This is the rotating half of a helicopter's swashplate. It turns with the mast at 865 rpm, tilts 8° any way on a spherical bearing, and passes the pilot's input on to the blades.

Zero is the upper face of the ball bearing that joins it to the standing half.
- Ball bearing: bore 55, width 9, from −9 to 0.
- Spherical bearing: outer ring 47 across and 18 wide, centred at +15. It goes in from above.
- Four rod-end balls, 12 wide, centred at radius 44 and height +15, every 90°, each held by an M4 screw that points at the axis.
- Two opposite balls carry rods that rise and lean inward, up to about 10° with the ring tilted. The rods' shanks are 7.5 thick, starting 9 above the ball.

Each rod can push or pull with 460 N. Mass counts. It works outdoors; 30 a year.

All the seats share one axis, so the ring is turned, with only the four ball seats cut afterwards. 7075-T6 keeps it light and holds M4 threads under 460 N.

- Lower journal: 54.97 mm, which leaves 0.03 mm for the bonding compound. A 60 mm shoulder stops the ball bearing at zero.
- Upper bore: 46.97 mm from +6 to +24, a press fit exactly as long as the spherical bearing. Below it the bore narrows to 44 mm, and that step carries the bearing.
- Flats: a 12 mm ball centred at radius 44 needs its seat at 38, so the 78 mm rim gets four flats, 76 mm apart. The wall behind them is 14.5 mm, room for 8 mm of thread without breaking into the bearing's seat.
- Rim: its top 4 mm are bevelled from 78 to 72 mm, because a rod that leans inward would otherwise pass the corner with less than a millimetre to spare.

The part in CadQuery (millimetres):

```python
"""Turning ring. Its rim is bevelled, so that the long rods can lean inward."""

import cadquery as cq

UPPER_R = 44
UPPER_RISE = 15
BALL_HALF = 6
BOND = 0.03
PITCH = {3: 0.5, 4: 0.7, 5: 0.8, 6: 1, 8: 1.25, 10: 1.5, 12: 1.75}


def tap(d, start, end):
    """Blind thread along x from start in to end, drilled two pitches deeper."""
    core = (d - PITCH[d]) / 2
    floor = end - 2 * PITCH[d]
    return (
        cq.Workplane("XZ", origin=(0, 0, UPPER_RISE))
        .polyline([(start, 0), (start, d / 2), (end, d / 2), (end, core), (floor, core), (floor - 0.6 * core, 0)])
        .close()
        .revolve(360, (0, 0), (1, 0))
    )


flat = UPPER_R - BALL_HALF
top = UPPER_RISE + 9
spigot = (55 - BOND) / 2
bore, seat = 44 / 2, 46.97 / 2
lead = 0.5
seat_lead = 0.3 * (seat - bore)

# Section of (radius, level), with the lead-in chamfers drawn in
section = [
    (bore + lead, -9),
    (spigot - lead, -9),
    (spigot, -9 + lead),
    (spigot, 0),
    (30 - lead, 0),
    (30, lead),
    (30, 8),
    (39 - lead, 8),
    (39, 8 + lead),
    (39, UPPER_RISE + 5),
    (36, top),
    (seat + lead, top),
    (seat, top - lead),
    (seat, UPPER_RISE - 9),
    (bore + seat_lead, UPPER_RISE - 9),
    (bore, UPPER_RISE - 9 - seat_lead),
    (bore, -9 + lead),
]

part = cq.Workplane("XZ").polyline(section).close().revolve(360, (0, 0), (0, 1))
part = part.intersect(cq.Workplane("XY").box(2 * flat, 2 * flat, 4 * top))

thread = tap(4, flat, flat - 8)
for angle in (0, 90, 180, 270):
    part = part.cut(thread.rotate((0, 0, 0), (0, 0, 1), angle))

result = part
```
